We need a removable holder that carries one tube in a centrifuge rotor at 4000 rpm; eight per machine, 32,000 a year.

It hangs in a 21.1 mm hole, square to a flat 3 mm thick facet. Measure from the facet's upper face along the hole's axis, which leans 38° from the rotor's. On the outer side a wall runs parallel to the axis, 11.2 mm away, and may support the holder. Keep within 88 mm below the facet. Neighbouring holes are 32.5 mm apart.

Inside go 16 x 100 mm round-bottomed tubes (bore 17.2 to 17.5 mm) and 15 ml conical tubes. An insert for thinner tubes also goes in: 17 mm across, 80.9 mm long below its 22.5 mm collar, which rests on the holder's mouth.

The contents weigh up to 25 g, centred at most 70 mm from the rotor's axis. Autoclaved at 121 °C, wiped with ethanol.

Polypropylene stands the autoclave and ethanol, and 32,000 a year suit injection moulding.

The holder is a thimble with a 25 mm collar, 3 mm thick, that rests on the facet. With its own 8 g the load is 0.033 x 419² x 0.07 = 405 N. Of this 405 x sin 38° = 249 N pulls along the axis. The 1.65 mm wall has 98 mm² at its thinnest, so it sees 2.5 N/mm². The rest presses the body sideways against the rotor's wall; at 20.8 mm across it lies less than 1 mm from that wall.

The bore tapers from 17.5 to 17.2 mm. That is the whole permitted band, so draft is only 0.3 mm on the diameter and the core must be polished. The depth of 81.1 mm leaves the insert 0.2 mm above the floor, so it hangs by its collar.

A small conical seat in the floor, 2.5 mm deep, centres the tip of a 15 ml tube.

The part in OpenSCAD (millimetres):

```openscad
// Sleeve.

$fn = 96;

SLEEVE_D = 20.8;  // each takes one 16 x 100 tube, or one of 15 ml in every second place of the rotor
SLEEVE_BORE = 17.5;
SLEEVE_DEPTH = 81.1;
SLEEVE_COLLAR = [25, 3];
TIP_SEAT = [3, 2.2, 2.5];  // for the cone of a 15 ml tube: radius at mouth and floor, and depth
TAPER = 0.3;  // draft of body and bore, on the diameter
eps = 0.01;

r = (SLEEVE_D - TAPER) / 2;
inner = (SLEEVE_BORE - TAPER) / 2;
collar_d = SLEEVE_COLLAR[0];
top = SLEEVE_COLLAR[1];
centre = top - SLEEVE_DEPTH + inner;

mouth = TIP_SEAT[0];
floor_r = TIP_SEAT[1];
sink = TIP_SEAT[2];

// Points of an arc about (0, centre), from angle a to angle b.
function arc(radius, a, b, steps = $fn / 4) =
    [for (i = [0 : steps])
        let (t = a + (b - a) * i / steps)
        [radius * cos(t), centre + radius * sin(t)]];

// Wall, collar and round bottom, as an (r, z) section.
module sleeve_section() {
    polygon(concat(
        [
            [SLEEVE_BORE / 2, top - 0.6],
            [SLEEVE_BORE / 2 + 0.6, top],
            [collar_d / 2 - 0.5, top],
            [collar_d / 2, top - 0.5],
            [collar_d / 2, 0],
            [SLEEVE_D / 2, 0]
        ],
        arc(r, 0, -90),
        arc(inner, -90, 0)
    ));
}

// Half section of a cone that stands on z = 0; it reaches past the axis by inset.
module cone_section(r1, r2, h, inset = 0) {
    polygon([[-inset, 0], [r1, 0], [r2, h], [-inset, h]]);
}

rotate_extrude()
    difference() {
        union() {
            sleeve_section();
            translate([0, top - SLEEVE_DEPTH - sink - 2])
                cone_section(floor_r + 1, mouth + 2.4, sink + 2);
        }
        translate([0, top - SLEEVE_DEPTH - sink])
            cone_section(floor_r, mouth, sink + 0.7, inset = eps);
    }
```
